Sixteen of these per gantry, 96 a year, guide its carriages and arms on flat rails 30 mm thick. Each holds three bought stud rollers, 72 mm in diameter and 29 mm wide: one on each flat and one on the rail's edge. Their collars are 28 mm in diameter and 27 mm long, with nuts 36 mm across flats.

Measure from the rail's edge and mid-plane. The carrying plate lies 130 mm from the mid-plane. Its two M16 screws stand 36 mm out from the edge, 40 mm either side of centre, and its two locating pins 14 mm out, 22 mm either side. The block holds both pins: a 10 mm round dowel and a diamond pin with a 12 mm shank. A wiper sits on one end, with M6 at 11 mm out and 29 mm either side of the mid-plane. A 10 mm buffer stud may go there too, 47 mm out. A sheet cover of 106 × 190 mm lies on the face away from the rail, with four M6 screws 42 mm either side of centre and 82 mm either side of the mid-plane.

A flat roller carries up to 23 kN. Left and right positions both occur.

The collar's seat decides the material. The roller's middle lies 30 mm from the collar's middle, so 23 kN brings 690 N m into a seat of 28 × 27 mm. The pressure at its rim reaches about 203 + 30 = 233 MPa. Aluminium 7075-T6 carries that with a good margin and keeps the moving mass down.

The block is milled from solid, with a body 110 mm long and 70 mm deep. Both ends have the same threads and pin holes, so either can be the foot, and one part serves left and right.

The flat rollers' nuts sink into 56 mm sockets, with room for a socket spanner, and a cover closes them. The edge roller needs its axis square to the others, so it hangs from an ear 30 mm thick beside the body. The M16 threads are 32 mm deep, two diameters, because aluminium is softer than the screw.

The part in CadQuery (millimetres):

```python
"""Large roller block."""

import cadquery as cq

SIDES = (-1, 1)
PITCH = {5: 0.8, 6: 1, 8: 1.25, 10: 1.5, 12: 1.75, 16: 2, 20: 2.5, 24: 3, 36: 1.5}
TAP_DRILL = {5: 4.2, 6: 5, 8: 6.8, 10: 8.5, 12: 10.2, 16: 14, 20: 17.5, 36: 34.5}
LEAD_IN = 0.5
DOWEL = 10
DOWEL_HOLE = 12
DIAMOND_SHANK = (12, 12)
DIAMOND_HOLE = 12.3
X_BUFFER_Y = 322
X_RAIL_EDGE = 275
LARGE = dict(roller=72, width=29, rail=30, half=130, length=110, ear=100, seat=28, wall=30, socket=56, screw=16, screws=40, radius=12,
             dowels=(22, 14), cover_screws=[(a * 42, b * 82) for a in SIDES for b in SIDES])
ROLLER_PLAY = 0.03
WIPER_SCREW_Y = 11
BIG_BUFFER = (50, 40, 10)  # diameter, height, stud


def seats(body, plane, points, diameter, depth):
    """H7 bores with a lead-in."""
    return (
        body.copyWorkplane(cq.Workplane(plane))
        .pushPoints(points)
        .cskHole(diameter, diameter + 2 * LEAD_IN, 90, depth)
    )


def pin_seats(body, plane, points):
    """For the pins that a piece carries: the last is a diamond pin, and one before it a round dowel."""
    body = seats(body, plane, points[:-1], DOWEL, DOWEL_HOLE)
    return seats(body, plane, points[-1:], DIAMOND_SHANK[0], DIAMOND_HOLE)


def blind_threads(body, plane, points, size, depth):
    return (
        body.copyWorkplane(cq.Workplane(plane))
        .pushPoints(points)
        .cboreHole(TAP_DRILL[size], size, depth, depth + 2 * PITCH[size])
    )


def roller_block(size):
    """x runs along the rail and y out from its edge. Either end can be the foot, so one block serves left and right."""
    end, half, outer, radius = size["length"] / 2, size["half"], size["roller"] - 1, size["radius"]
    low, tip = size["width"] / 2 + 2, size["ear"] + size["seat"]
    high = low + size["wall"]
    reach = size["roller"] / 2 + ROLLER_PLAY
    flat = size["rail"] / 2 + reach

    inner_face = cq.Plane.named("XZ", origin=(0, 1, 0))
    outer_face = cq.Plane.named("ZX", origin=(0, outer, 0))
    back_face = cq.Plane.named("ZY", origin=(-end, 0, 0))
    ear_face = cq.Plane(origin=(size["ear"], reach, low), xDir=(1, 0, 0), normal=(0, 0, -1))

    housing = (
        cq.Workplane(inner_face)
        .polyline([(-end, -half), (end, -half), (end, low), (tip, low),
                   (tip, high), (end, high), (end, half), (-end, half)])
        .close()
        .extrude(1 - outer)
        .edges("|Y and (<X or >X or <Z or >Z)")
        .fillet(3)
        .edges(cq.selectors.BoxSelector((end - 1, 0, low - 0.5), (end + 1, outer + 1, high + 0.5)))
        .fillet(radius)
    )

    # One roller on each flat of the rail and one on its edge
    housing = seats(housing, inner_face, [(0, s * flat) for s in SIDES], size["seat"], size["wall"])
    housing = (
        housing.copyWorkplane(cq.Workplane(outer_face))
        .pushPoints([(s * flat, 0) for s in SIDES])
        .hole(size["socket"], outer - 1 - size["wall"])
    )
    housing = seats(housing, ear_face, [(0, 0)], size["seat"], size["wall"])

    x, y = size["dowels"]
    for side in SIDES:
        screw_plane = cq.Plane(origin=(0, size["roller"] / 2, side * half), xDir=(1, 0, 0), normal=(0, 0, side))
        dowel_plane = cq.Plane(origin=(0, y, side * half), xDir=(1, 0, 0), normal=(0, 0, side))
        housing = blind_threads(housing, screw_plane, [(s * size["screws"], 0) for s in SIDES], size["screw"], 2 * size["screw"])
        housing = pin_seats(housing, dowel_plane, [(s * x, 0) for s in SIDES])

    housing = blind_threads(housing, outer_face, [(b, a) for a, b in size["cover_screws"]], 6, 12)
    housing = blind_threads(housing, back_face, [(s * (size["rail"] / 2 + 14), WIPER_SCREW_Y) for s in SIDES], 6, 12)
    return blind_threads(housing, back_face, [(0, X_BUFFER_Y - X_RAIL_EDGE)], BIG_BUFFER[2], 20)


result = roller_block(LARGE)
```
